- Holds the handle of a sliding catalyst cartridge, so that the cartridge stays in its tracks until someone lifts the handle.
- Datum: the midpoint between two M5 wall studs, 90 mm apart, one above the other.
- The handle's stem is a flat bar, 3.42 mm thick, parallel to the wall with its mid-plane 24.9 mm off it. It runs horizontally past the studs.
- In the stem's underside is a notch 4 mm wide and 4 mm deep. Its centre lies 12.4 mm from the studs' line, on the cartridge's side, which is the right as one faces the wall; its roof is 16 mm below the datum.
- Above the notch the stem is 12 mm high, and it needs 5 mm of lift.
- A careless tug along the stem may reach 50 N.
- The worker cannot see the stem seat; it should find its place by feel.
- 100 a year, wiped with disinfectant.

The stem needs an edge to sit on, square to its length, about 25 mm off the wall. I fold the bracket from one 1.21 mm sheet of stainless 304: a bridge 15 mm high with a flange at each end for the studs, and an upstand that reaches 38 mm from the wall.

The upstand is cut to an L. Its lower arm is a ledge 10 mm high that enters the notch, with about 1.4 mm of play either side. Above the ledge it is open towards the room and at the top, so the stem drops in from above. The edge behind the stem stands 0.4 mm off it, so the worker pushes the stem against this edge and lowers it by feel. The edge flares 4 mm over the top 8 mm, but that helps only a stem that comes from higher up: with 5 mm of lift, the stem's underside stays 9 mm below the flare.

The ledge ends 11 mm beyond the stem, where hands feel for the seat and wipe. Square corners of thin sheet can cut there, so I round both to 3 mm and have all edges of the bracket deburred.

A 50 N tug acts 9.7 mm above the fold. Spread evenly over the fold's 28 mm it would give 50 x 9.7 x 6/(28 x 1.21²) = 71 MPa, but it enters at one end, by the ledge. If the ledge's 10 mm took it alone, it would give 50 x 9.7 x 6/(10 x 1.21²) = 199 MPa, still just under the yield of about 205 MPa. Holes of 6 mm give the studs some play.

CAD program (CadQuery, mm):

```python
"""Handle bracket, about the midpoint between the studs, on the wall: x points up, z into the room, and the cartridge lies toward -y."""

import cadquery as cq

LINER_T = 1.21
M5_CLEAR = 6
CARTRIDGE_T = 22
BRACKET_W = 20
BRACKET_H = 14
GRIP_T = 3.42
HOOK_AT = 13
HOOK_FLOOR = -16
LEDGE_R = 3
EARS = {"Bracket": 90}


def round_corner(sheet, point, radius):
    return sheet.edges(cq.selectors.NearestToPointSelector(point)).fillet(radius)


def hat(length, width, height, flange, t):
    """A hat section along y, of these inside sizes, its flanges on z = 0."""
    x = width / 2
    near = [(-x - flange, 0), (-x, 0), (-x, height), (x, height), (x, 0), (x + flange, 0)]
    far = [(-x - flange, t), (-x - t, t), (-x - t, height + t), (x + t, height + t), (x + t, t), (x + flange, t)]
    sheet = cq.Workplane("XZ").polyline(near + far[::-1]).close().extrude(length / 2, both=True)
    for side in (-1, 1):
        sheet = round_corner(sheet, (side * (x + t), 0, t), t)
        sheet = round_corner(sheet, (side * x, 0, 0), 2 * t)
        sheet = round_corner(sheet, (side * x, 0, height), t)
        sheet = round_corner(sheet, (side * (x + t), 0, height + t), 2 * t)
    return sheet


def hook(start, length, t):
    """A folded sheet that stands up from the top of the hat."""
    sheet = (
        cq.Workplane("YZ", origin=(start, 0, 0))
        .polyline([
            (-HOOK_AT, 38), (-HOOK_AT, BRACKET_H), (0, BRACKET_H),
            (0, BRACKET_H + t), (-HOOK_AT + t, BRACKET_H + t), (-HOOK_AT + t, 38),
        ])
        .close()
        .extrude(length)
    )
    middle = start + length / 2
    sheet = round_corner(sheet, (middle, -HOOK_AT + t, BRACKET_H + t), t)
    return round_corner(sheet, (middle, -HOOK_AT, BRACKET_H), 2 * t)


stem, half = CARTRIDGE_T + LINER_T + GRIP_T / 2, GRIP_T / 2 + 0.4

notch = (
    cq.Workplane("XZ", origin=(HOOK_FLOOR, -HOOK_AT, stem))
    .polyline([(0, -half), (10, -half), (18, -half - 4), (18, 15), (0, 15)])
    .close()
    .extrude(-LINER_T)
)
holes = (
    cq.Workplane("XY")
    .pushPoints([(-EARS["Bracket"] / 2, 0), (EARS["Bracket"] / 2, 0)])
    .circle(M5_CLEAR / 2)
    .extrude(7, both=True)
)

bracket = (
    hat(BRACKET_W, 64, BRACKET_H, 22, LINER_T)
    .union(hook(HOOK_FLOOR - 10, 28, LINER_T))
    .cut(notch)
    .cut(holes)
)

# Hands feel for the ledge's end: its corners are rounded, and all edges are deburred
for x in (HOOK_FLOOR - 10, HOOK_FLOOR):
    bracket = round_corner(bracket, (x, -HOOK_AT + LINER_T / 2, 38), LEDGE_R)

result = bracket
```
